- Left wall (seen from the front) of a delivery robot's load space, with the seat its rear door shuts against. Millimetres: x and y from the robot's centre, y rearward; heights above the lower deck.
- Decks 515 apart. Post faces at x = -185, centred on y = -128 and 105, M5 at 65 and 490.
- Front pane at y = -143.
- Shelf rails: M4 at y = -58 and 82, heights 159 and 324; each carries 25 N.
- Outer shell: M4 at y = ±50, height 50.
- Door's inner face at y = 176.5 presses a foam strip, 8 wide and centred on x = -157, to 5.5.
- Lock, 28 × 84, at y = 148, height 410, serviced from inside. It hangs on a steel plate, 72 × 114 × 2, that lies on the wall's inner face and covers the lock's opening; M5 at y = 105, heights 375 and 445.
- The door's catch, 40 high, swings in about the hinge on the far side: it passes the door seat between x = -177.5 and -170, and lies between x = -174 and -164 when shut.
- The doorway should reach x = -145 or wider. Hands reach in daily. 25 a year.

Wall and door seat come from one sheet of 1.5 mm 5052: laser cut, then folded once. A separate jamb would need its own screws and could sit crooked to the door.

The fold puts the jamb's face at y = 171, exactly 5.5 mm from the shut door, as the foam asks. The jamb ends at x = -150. That leaves 3 mm of metal beside the foam and keeps the doorway open. A slot 16 × 46 in it lets the catch through, 2 mm clear of the foam.

The lock passes a 30 × 104 opening, longer than its body so that its plug comes through too. Its screws share the rear post, so a pull on the door goes into the post and not into thin sheet.

The wall is 514 mm high, half a millimetre short of each deck. Behind y = 125 it is 453 mm high. Brushing breaks every edge that a hand may meet. But left square, the jamb's two free corners, at x = -150, would be points in the doorway, which brushing does not take off. Both are rounded to 3 mm in the blank; that stays clear of the foam.

The model, in build123d:

```python
"""Latch wall. Here z counts from the floor: the lower deck's top is at z = 525."""

from build123d import *

UP = (0, 0, 1)
SIDES = (-1, 1)
CLEAR = {2.5: 2.9, 3: 3.4, 4: 4.5, 5: 5.5, 6: 6.6, 8: 9}
FAR = 400
GLUE_LINE = 0.2
LOAD_Z = 520
TOP_Z = 1040
DECK_T = 5
LOAD_TOP = LOAD_Z + DECK_T
POST = 30
UPPER_POST_X = 200
UPPER_POST_Y = (-128, 105)
SIDE_BOSS_Y = 50
SIDE_BOSS_Z = 575
LINER_T, LINER_X, LINER_Y, LINER_NOTCH, JAMB_X = 1.5, UPPER_POST_X - POST / 2, 171, (125, 30, 32), 150  # y where the notches at foot and head begin, and their heights from the decks; they repeat the opposite wall's, which clear the door's hinges
LINER_SCREW_Z, SHELF_Z, RUNNER, RUNNER_SCREW_Y = (590, 1015), (690, 855), (10, 12, 270), 70
SHELF_Y = 12
LOCK_Y = 148
LOCK_Z = 935
LOCK_OPENING = (30, 104)
LOCK_PLATE_PITCH = 70
STRIKE_W = 40
JAMB_SLOT = (-179, -163)


def both(x, y):
    return [(s * x, y) for s in SIDES]


def rod(d, start, way, length):
    return Solid.make_cylinder(d / 2, length, Plane(start, z_dir=way))


LOCK_FACE, LOCK_PLATE_SCREWS = LINER_T - LINER_X, [(UPPER_POST_Y[1], LOCK_Z + s * LOCK_PLATE_PITCH / 2) for s in SIDES]
FRONT_FACE = UPPER_POST_Y[0] - POST / 2
LINER_Z = (LOAD_TOP + 0.5, TOP_Z - 0.5)
JAMB_Z = (LOAD_TOP + LINER_NOTCH[1], TOP_Z - LINER_NOTCH[2])
RUNNER_SCREWS = [(SHELF_Y + s * RUNNER_SCREW_Y, z - RUNNER[1] / 2) for z in SHELF_Z for s in SIDES]


def through_front(sketch, y=(-FAR, -100)):
    """A sketch in x and z, drawn through the robot between two values of y."""
    return Solid.extrude(Plane.XZ.offset(-y[1]) * sketch.faces()[0], (0, y[0] - y[1], 0))


def rounded_window(x, z, w, h, r, y):
    with BuildSketch() as outline:
        with Locations((x, z)):
            RectangleRounded(w, h, r)
    return through_front(outline.sketch, y)


def side_window(y, z, w, h, r, x):
    return rounded_window(y, z, w, h, r, (-x[1], -x[0])).rotate(Axis.Z, 90)


def folded(points, t, plane, span, radius=None):
    """A strip bent at the points, t thick to their left, and drawn out over span along the plane's normal."""
    points, radius = [Vector(p) for p in points], radius or t
    ways = [(b - a).normalized() for a, b in zip(points, points[1:])]
    normals = [Vector(UP).cross(w) for w in ways]
    other = [p + (a + b) * (t / (1 + a.dot(b))) for p, a, b in zip(points, normals[:1] + normals, normals + normals[-1:])]
    with BuildPart() as strip:
        with BuildSketch(plane.offset(span[0])) as section:
            Polygon(*points, *other[::-1], align=None)
            for p, q, a, b in zip(points[1:], other[1:], ways, ways[1:]):
                for corner, outer in ((p, a.cross(b).Z > 0), (q, a.cross(b).Z < 0)):
                    fillet(section.vertices().sort_by_distance(corner)[0], radius + t * outer)
        extrude(amount=span[1] - span[0])
    return strip.part


i = -1

section = [(i * LINER_X, LINER_NOTCH[0] - 10), (i * LINER_X, LINER_Y), (i * JAMB_X, LINER_Y)]
holes = [(CLEAR[5], y, z) for y in UPPER_POST_Y for z in LINER_SCREW_Z] + [(CLEAR[4], y, z) for y, z in RUNNER_SCREWS + both(SIDE_BOSS_Y, SIDE_BOSS_Z)]
with BuildPart() as wall:
    with BuildSketch(Plane.YZ.offset(i * LINER_X)):
        with Locations(((FRONT_FACE + GLUE_LINE + LINER_NOTCH[0]) / 2, sum(LINER_Z) / 2)):
            RectangleRounded(LINER_NOTCH[0] - FRONT_FACE - GLUE_LINE, LINER_Z[1] - LINER_Z[0], 3)
    extrude(amount=-i * LINER_T)
    add(folded(section[::i], LINER_T, Plane.XY, JAMB_Z))
    fillet(wall.edges().filter_by(Axis.Y).group_by(Axis.X)[-1], 3)  # the jamb's free corners, which hands pass in the doorway
    if i < 0:
        holes += [(CLEAR[5], y, z) for y, z in LOCK_PLATE_SCREWS]
        add(side_window(LOCK_Y, LOCK_Z, *LOCK_OPENING, 2, (-LINER_X - 1, LOCK_FACE + 1)), mode=Mode.SUBTRACT)
        add(rounded_window(sum(JAMB_SLOT) / 2, LOCK_Z, JAMB_SLOT[1] - JAMB_SLOT[0], STRIKE_W + 6, 2, (LINER_Y - 3, LINER_Y + 1)), mode=Mode.SUBTRACT)
    add([rod(d, (i * (LINER_X + 1), y, z), (-i, 0, 0), 4) for d, y, z in holes], mode=Mode.SUBTRACT)

result = wall.part
```
